A floor scrubber's brush deck lifts 35 mm and sinks 13 mm into dips on parallel links, and the two lower ones push it along the floor. Each joins two parallel pins 118 mm apart and swings about 8.5° up and 15° down; at either end an acetal bush with a 12 mm press seat turns on an 8 mm shoulder screw, the bush's 7.5 mm collar and 0.5 mm of play take up the first 8 mm of a shoulder at least 12 mm long. If one side of the deck catches an obstacle at floor level, its link takes 2.3 kN along the line of its pins; water and detergent reach it all the time, and 4,000 are needed a year.

The load runs straight from pin to pin, so a flat bar with round ends is enough. The bush's collar and the play leave 4 mm on the shortest shoulder, and that sets the sheet thickness.

The bar is 20 mm wide, which leaves 4 mm of metal on each side of the 12 mm holes. At the eye, 2.3 kN on 2 × 4 × 4 = 32 mm² gives 72 MPa. Pushing could also buckle it sideways, but a 20 × 4 mm bar 118 mm long holds about 12 kN; Euler's 15 kN would bring it to about 188 MPa, too near the steel's yield point of 210 MPa for his formula to hold.

Stainless 304 needs no coating that the wet could creep under or that would spoil the press fit. The outline is laser-cut. The two holes are then reamed, because a laser edge is too rough and tapered to hold a pressed bush evenly. Tumbling takes off the burrs.

The model, in build123d:

```python
"""Deck link."""

import math
from build123d import *

def sin(angle):
    return math.sin(math.radians(angle))


def tan(angle):
    return math.tan(math.radians(angle))


def top(z):
    """Sketch plane with (x, y), facing up."""
    return Plane.XY.offset(z)


def outline(points, radius=0):
    """A closed sketch through (u, v) or (u, v, corner radius)."""
    corners, edges = [], []
    for k, point in enumerate(points):
        before, here, after = (Vector(p[0], p[1]) for p in (points[k - 1], point, points[(k + 1) % len(points)]))
        r, a, b = point[2] if len(point) > 2 else radius, (before - here).normalized(), (after - here).normalized()
        half = a.get_angle(b) / 2
        cut = r / tan(half) if r else 0
        corners.append((here + a * cut, here + (a + b).normalized() * (r / sin(half) - r) if r else None, here + b * cut))
    for k, (start, middle, stop) in enumerate(corners):
        if middle is not None:
            edges.append(Edge.make_three_point_arc(start, middle, stop))
        if (corners[(k + 1) % len(corners)][0] - stop).length > 1e-6:
            edges.append(Edge.make_line(stop, corners[(k + 1) % len(corners)][0]))
    face = Face(Wire(edges))
    return face if face.normal_at().Z > 0 else -face


def oval(start, stop, width):
    """A slot with round ends about two centres."""
    a, b = Vector(*start), Vector(*stop)
    along = (b - a).normalized() * (width / 2)
    across = Vector(-along.Y, along.X)
    return outline([tuple(p)[:2] for p in (a - along - across, b + along - across, b + along + across, a - along + across)], width / 2)


def slab(plane, sketch, depth, start=0):
    """The sketch extruded along the plane's normal."""
    return Solid.extrude(plane.offset(start) * sketch, plane.z_dir * depth)


def rod(at, way, d, length, draft=0):
    """A cylinder, or a cone that grows by the draft angle."""
    plane = Plane(origin=at, z_dir=way)
    return Solid.make_cone(d / 2, d / 2 + length * tan(draft), length, plane) if draft else Solid.make_cylinder(d / 2, length, plane)


def cut(*bodies):
    add(list(bodies), mode=Mode.SUBTRACT)


def holes(plane, points, d, depth):
    """Holes from the plane along its normal."""
    cut(*[rod(plane.from_local_coords((u, v, 0)), plane.z_dir, d, depth) for u, v in points])


DECK_LINK = 118
LINK_T, BUSH_FLANGE, BUSH_D = 4, 8, 12
length = DECK_LINK

with BuildPart() as bar:
    add(slab(top(BUSH_FLANGE), oval((0, 0), (length, 0), 20), LINK_T))
    holes(top(BUSH_FLANGE), [(0, 0), (length, 0)], BUSH_D, LINK_T)

result = bar.part
```
